Four microswitches report and limit the travel of a quarter-turn valve actuator. Each has its own cam on a common shaft, all four alike: 12,000 a year.

The shaft is round, 9.97 mm in diameter, and turns 90°. The switches are stacked along it at 10.3 mm pitch. Each has a lever with a roller 4.8 mm in diameter and 3.2 mm wide. Measured from the shaft's axis, the roller's centre stands at 15.7 mm when free, switches at about 17.5 mm and reaches the end of its travel at 18.7 mm.

A fitter sets every cam to its own angle with a small key and may reset it later, so the setting must be stepless. After a limit switch trips, the shaft can run on by 1.9°; the switch must stay tripped. The only load is the lever's spring. The space is enclosed, with some condensation and pipe vibration.

At 12,000 a year a die pays for itself, and the nose profile then needs no milling. Cast A380 also gives a metal thread that stands repeated resetting. Only the 10 mm bore and the screw hole are machined.

- **Base circle.** Its 13 mm radius leaves the free roller about 0.3 mm of air, so the switch is fully released.
- **Nose.** It reaches 16 mm and lifts the roller's centre to 18.4 mm, past the switching point but 0.3 mm short of the lever's end of travel. With its 4 mm radius, the switch trips at least 12° before the peak. A 1.9° overrun therefore only lifts the roller further.
- **Clamping.** An M3 set screw grips the round shaft at any angle. It sits opposite the nose, where the roller never passes during the stroke, and has 8 mm of thread.
- **Width.** 6 mm covers the 3.2 mm roller and leaves 4.3 mm to the next cam.

CAD program (build123d, mm):

```python
"""Cam."""

from build123d import *

X = Vector(1, 0, 0)
Y = Vector(0, 1, 0)
CAM_R = 13
CAM_T = 6
NOSE_R = 4
NOSE_AT = 12


def outline(*points):
    """A face through (u, v) points; a third number rounds that corner."""
    with BuildSketch() as sketch:
        turning = sum(a[0] * b[1] - b[0] * a[1] for a, b in zip(points, points[1:] + points[:1]))
        Polygon(*[p[:2] for p in points][::1 if turning > 0 else -1], align=None)
        for u, v, r in (p for p in points if len(p) == 3):
            fillet(sketch.vertices().sort_by_distance((u, v, 0))[0], r)
    return sketch.sketch


def turn(profile, axis=Axis.Z, mode=Mode.ADD):
    """Revolves (radius, height) points about the axis."""
    across = Y if axis.direction == X else X
    with BuildSketch(Plane(axis.position, across, across.cross(axis.direction))) as section:
        add(outline(*profile))
    return revolve(section.sketch, axis, mode=mode)


def drill(places, way, d, depth, mode=Mode.SUBTRACT):
    with Locations(*[Plane(p, z_dir=way) for p in places]):
        Cylinder(d / 2, depth, align=(Align.CENTER, Align.CENTER, Align.MIN), mode=mode)


def cam_casting():
    with BuildPart() as cam:
        with BuildSketch() as flat:
            Circle(CAM_R)
            with Locations((NOSE_AT, 0)):
                Circle(NOSE_R)
            fillet(flat.vertices().filter_by(lambda v: abs(v.Y) > 1), 2.5)
        extrude(amount=CAM_T, taper=1)
        turn([(0, 0), (4.5, 0), (4.75, CAM_T), (0, CAM_T)], mode=Mode.SUBTRACT)
    return cam.part


with BuildPart() as cam:
    add(cam_casting())
    Hole(5)
    drill([(0, 0, CAM_T / 2)], -X, 3, CAM_R)

result = cam.part
```
